Two folding blades of a drone propeller turn on 6 mm shoulder screws, 26 mm either side of the rotor's axis. The cap supports the upper ends of those screws. Put x through both screws and z = 0 on the cap's underside, which rests on a pillar 29 mm long and 20 mm wide.

At 5,670 rpm each blade pulls outward with 1.6 kN, and 0.7 kN of that reaches the cap at each screw. The shoulders are 5.98 mm and the heads 10 mm across. The blades swing 90° each way underneath.

Four M3 socket screws, with heads 5.5 mm across, sit in the pillar at (±9, ±3.5). They must go in and out with the propeller assembled, since it is balanced as a unit. A cover, 66 × 14 mm, needs something on top to snap into. 480 a year, outdoors.

The cap is a tie bar: the two blades pull its ends apart with 0.7 kN. I mill it from 7075 plate, with outline and holes from the top in one set-up, so that the two pivots keep their spacing.

It is 72 × 20 mm with round ends, centred on the pivots, and 3.4 mm thick. The pivot holes are 6 mm, a close fit on the shoulders, so the load is shared as soon as the blades pull.

Four 6 mm holes let the screw heads through, and the cover's fingers spring into the same holes. They also make the weakest section: 8 mm of width is left across a pair, about 26 mm² after the chamfer. The stress there is 700 / 26 = 27 MPa, low for this alloy. The top edge has a 1 mm chamfer, which leaves an 18 mm flat for the 10 mm heads.

The model, in FreeCAD:

```python
"""Propeller clamp cap."""

import FreeCAD as App
import Part
from FreeCAD import Vector

BLADE_R = 26  # of each blade's pivot
CLAMP_L = 72
CLAMP_W = 20
HUB_SCREW, HUB_ACCESS_D = (9, 3.5), 6  # holes in the cap, under its cover, let a balanced propeller go on and off whole
CAP_T = 3.4
CAP_CHAMFER = 1
BLADE_PIN_D = 6


def quarters(x, y):
    return sorted({(sx * x, sy * y) for sx in (1, -1) for sy in (1, -1)})


def bore(x, y, d, depth):
    return Part.makeCylinder(d / 2, depth, Vector(x, y, CAP_T), Vector(0, 0, -1))


def slot(length, width):
    r = width / 2
    x = length / 2 - r
    return Part.Wire([
        Part.LineSegment(Vector(-x, -r, 0), Vector(x, -r, 0)).toShape(),
        Part.Arc(Vector(x, -r, 0), Vector(x + r, 0, 0), Vector(x, r, 0)).toShape(),
        Part.LineSegment(Vector(x, r, 0), Vector(-x, r, 0)).toShape(),
        Part.Arc(Vector(-x, r, 0), Vector(-x - r, 0, 0), Vector(-x, -r, 0)).toShape(),
    ])


cap = Part.Face(slot(CLAMP_L, CLAMP_W)).extrude(Vector(0, 0, CAP_T))
cap = cap.makeChamfer(CAP_CHAMFER, [e for e in cap.Edges if e.CenterOfMass.z > CAP_T - 0.01])
holes = [bore(x, 0, BLADE_PIN_D, CAP_T) for x in (BLADE_R, -BLADE_R)]
holes += [bore(x, y, HUB_ACCESS_D, CAP_T) for x, y in quarters(*HUB_SCREW)]
cap = cap.cut(holes)

result = cap
Part.show(result)
```
